- Drives the first wheel of a small gear train from a coreless motor.
- Datum: the motor's front face, Z outward along its shaft.
- Shaft: Ø0.5, smooth, ending at Z 2.4.
- Wheel: 26 teeth, module 0.12, 25° pressure angle, profile shift -0.3 module, tip Ø3.32, axis 2.16 mm away, face from Z 1.90 to 2.55, with end play of 0.04 mm toward the motor and 0.08 mm away from it. The motor may creep back 0.15 mm, its shaft can sink a further 0.03 mm into it, and the whole face must stay in mesh.
- With the pinion fitted, the motor enters through a Ø1.7 hole in a plate from Z 0 to 0.7.
- Torque 0.08 mN·m at stall; 54,000 rpm unloaded, both directions.
- Greased, -10 to 50 °C.
- Quantity: 300,000 a year.

The tooth force is only 0.08 / 0.6 = 0.13 N, so a metal pinion isn't needed. PA6 is light and flows into the thin wall round the bore.

A centre distance of 2.16 mm at module 0.12 leaves 36 - 26 = 10 teeth. Profile shift thickens their roots. The tips come out at Ø1.5 and pass the Ø1.7 hole.

The grip has to come from a smooth shaft. The bore is a hexagon, 0.45 mm across flats and 0.52 mm across corners: the flats press onto the Ø0.5 shaft, and the corners just clear it. They have room for only a twentieth of what the flats displace, so the ring still stretches, by about 6% at the bore. A round bore of 0.45 mm would stretch it by 11%.

The bore is blind. Its 0.5 mm cap stops on the shaft's end, so assembly needs no height gauge. The pinion is 1.7 mm long and reaches from Z 1.2 to 2.9. After 0.15 mm of creep and 0.03 mm of shaft play it ends at Z 2.72. The wheel's end play lets its face rise to Z 2.63, which leaves 0.09 mm for the tolerances on the cap and on the shaft's length. With a 0.3 mm cap the pinion would end at Z 2.52, and up to 0.11 mm of the face could leave mesh. The cap also gives the mould a place for its gate, away from the teeth.

The part in OpenSCAD (millimetres):

```openscad
// Motor pinion; z = 0 is its open end, 1.2 in front of the motor's face.

$fn = 96;

LEAD_IN = 0.1;
CRUSH = 0.04;
MODULE = 0.12;
PINION = 10;  // teeth
WHEEL = 26;
ADDENDUM = 0.85;  // the wheel's, in modules
PRESSURE_ANGLE = 25;
TIP_LAND = 0.25;  // the pinion's land in modules
SHIFT = 0.3;  // in modules
BACKLASH = 0.015;
ROOT_GAP = 0.03;
CENTRES = MODULE * (PINION + WHEEL) / 2;
PINION_L = 1.7;
PINION_CAP = 0.5;  // the cap keeps the wheel in mesh as the motor creeps back
PINION_PRESS = 0.05;  // the press is across the bore's flats
MOTOR_SHAFT_D = 0.5;
ARC_STEPS = 12;
eps = 0.01;

wheel_radius = MODULE * (WHEEL / 2 + ADDENDUM);
root_r = CENTRES - wheel_radius - ROOT_GAP;
base_r = MODULE * PINION / 2 * cos(PRESSURE_ANGLE);

function polar(radius, degrees) = radius * [cos(degrees), sin(degrees)];

function involute(a) = tan(a) * 180 / PI - a;

// Half the angle that an involute tooth covers at that radius; under the base circle its flanks are radial.
function half_tooth(r) =
    let (thickness = PI / 2 + 2 * SHIFT * tan(PRESSURE_ANGLE) - BACKLASH / MODULE / 2)
    thickness / PINION * 180 / PI + involute(PRESSURE_ANGLE) - involute(acos(min(1, base_r / r)));

// A pinion's teeth are as long as their land allows.
function pinion_radius(tip_r) =
    2 * tip_r * half_tooth(tip_r) * PI / 180 < TIP_LAND * MODULE
        ? pinion_radius(tip_r - MODULE / 100)
        : tip_r;

// Points of the arc from a through b to c, less than half a turn.
function arc(a, b, c) =
    let (
        u = b - a,
        v = c - a,
        centre = a + [v.y * (u * u) - u.y * (v * v), u.x * (v * v) - v.x * (u * u)] / (2 * cross(u, v)),
        from = a - centre,
        to = c - centre,
        start = atan2(from.y, from.x),
        sweep = atan2(cross(from, to), from * to)
    )
    [for (i = [0:ARC_STEPS]) centre + polar(norm(from), start + sweep * i / ARC_STEPS)];

// Involute spur teeth with round roots, the first on +X.
module teeth() {
    tip_r = pinion_radius(MODULE * (PINION / 2 + 1 + SHIFT));
    knee_r = root_r + ROOT_GAP;
    foot_r = max(base_r, knee_r);
    flank = [for (r = [foot_r, (foot_r + tip_r) / 2, tip_r]) [r, half_tooth(r)]];
    foot = flank[0][1];
    step = 360 / PINION;

    polygon([
        for (k = [0:PINION - 1])
            let (
                rise = [for (f = flank) polar(f[0], k * step - f[1])],
                fall = [for (f = flank) polar(f[0], k * step + f[1])]
            )
            each concat(
                arc(rise[0], rise[1], rise[2]),
                arc(fall[2], fall[1], fall[0]),
                arc(polar(knee_r, k * step + foot),
                    polar(root_r, (k + 0.5) * step),
                    polar(knee_r, (k + 1) * step - foot))
            )
    ]);
}

difference() {
    linear_extrude(PINION_L) teeth();

    // The flats of a hexagonal bore press onto the motor's smooth shaft; its corners clear it by 0.01
    translate([0, 0, -eps])
        linear_extrude(PINION_L - PINION_CAP + eps)  // the shaft's end stops on the cap
            rotate(30) circle((MOTOR_SHAFT_D - PINION_PRESS) / 2 / cos(30), $fn = 6);

    translate([0, 0, -eps])
        cylinder(
            h = LEAD_IN + eps,
            r1 = MOTOR_SHAFT_D / 2 + CRUSH + 2 * CRUSH * eps / LEAD_IN,
            r2 = MOTOR_SHAFT_D / 2 - CRUSH
        );
}
```
